Two finger levers lock a drone's battery plate, and each turns on one of these pins, 1,200 a year in all. Measured down from the underside of the aircraft's deck, the lever is 4.5 mm thick with a 5 mm reamed hole and swings by 16 degrees in a 5 mm gap; below it a 2 mm cover plate with a 5.2 mm hole must be held up. The deck is 4 mm thick with a 3.2 mm hole, and a 4 mm high M3 lock nut goes on above it. A hard landing can put 33 N sideways on the pin, and it gets wet grass and dust.

The pin is pivot, spacer and screw in one, so it is a shouldered stud. I turn it from 303 stainless, which cuts well and needs no coating that would alter the fit.

The bearing part is 4.95 mm in diameter, 0.05 under the lever's hole. It is 7 mm long: the 5 mm gap plus the 2 mm cover. The shoulder stops against the deck, so tightening the nut can't pinch the lever, which keeps 0.5 mm of play. The 7.5 mm head carries the cover. With 33 N at the middle of the gap, 2.5 mm from the shoulder, the thread's 2.39 mm core would see about 62 MPa if it took all the bending, well within the steel's yield.

The M3 end is 9 mm long: deck, nut and 1 mm to spare. A lock nut would spin a round stud, so the head has a 2.5 mm hexagon socket to hold it by. A drilled pilot gives the broach somewhere to push its chips.

The model, in CadQuery:

```python
"""Latch pin."""

from math import cos, radians, tan
import cadquery as cq

SLED_Z = -5
PIN_D = 5
LATCH_COVER_T = 2


def turned(profile):
    """A solid of revolution about z from (radius, z) corners."""
    return cq.Workplane("XZ").polyline(profile).close().revolve(360, (0, 0), (0, 1))


PIN_THREAD, PIN_CHAMFER = 9, 0.4
PIN_KEY, PIN_KEY_DEPTH = 2.5, 1.6  # a hexagon socket holds the stud while its lock nut goes on
PIN_PILOT = (PIN_KEY + 0.05, PIN_KEY_DEPTH + 0.2)
LATCH_STUD = (7.5, 3, [(PIN_D - 0.05, -SLED_Z + LATCH_COVER_T)])


def pin_profile(head_d, head_h, steps):
    """From the M3 tip to the head; z = 0 is the shoulder."""
    profile, z = [(1.15, PIN_THREAD), (1.5, PIN_THREAD - 0.35), (1.5, 0)], 0
    for d, length in steps:
        profile += [(d / 2, z)] if z else [(d / 2 - PIN_CHAMFER, 0), (d / 2, -PIN_CHAMFER)]
        profile += [(d / 2, z - length)]
        z -= length
    return profile + [(head_d / 2, z), (head_d / 2, z - head_h + PIN_CHAMFER), (head_d / 2 - PIN_CHAMFER, z - head_h)]


def make_pin(*sizes):
    profile = pin_profile(*sizes)
    end, (pilot_d, pilot_depth) = profile[-1][1], PIN_PILOT
    pilot = [
        (pilot_d / 2, end),
        (pilot_d / 2, end + pilot_depth),
        (0, end + pilot_depth + pilot_d / 2 / tan(radians(59))),
    ]
    socket = (
        cq.Workplane("XY", origin=(0, 0, end))
        .polygon(6, PIN_KEY / cos(radians(30)))
        .extrude(PIN_KEY_DEPTH)
    )
    return turned([(0, PIN_THREAD), *profile, *pilot]).cut(socket)


result = make_pin(*LATCH_STUD)
```
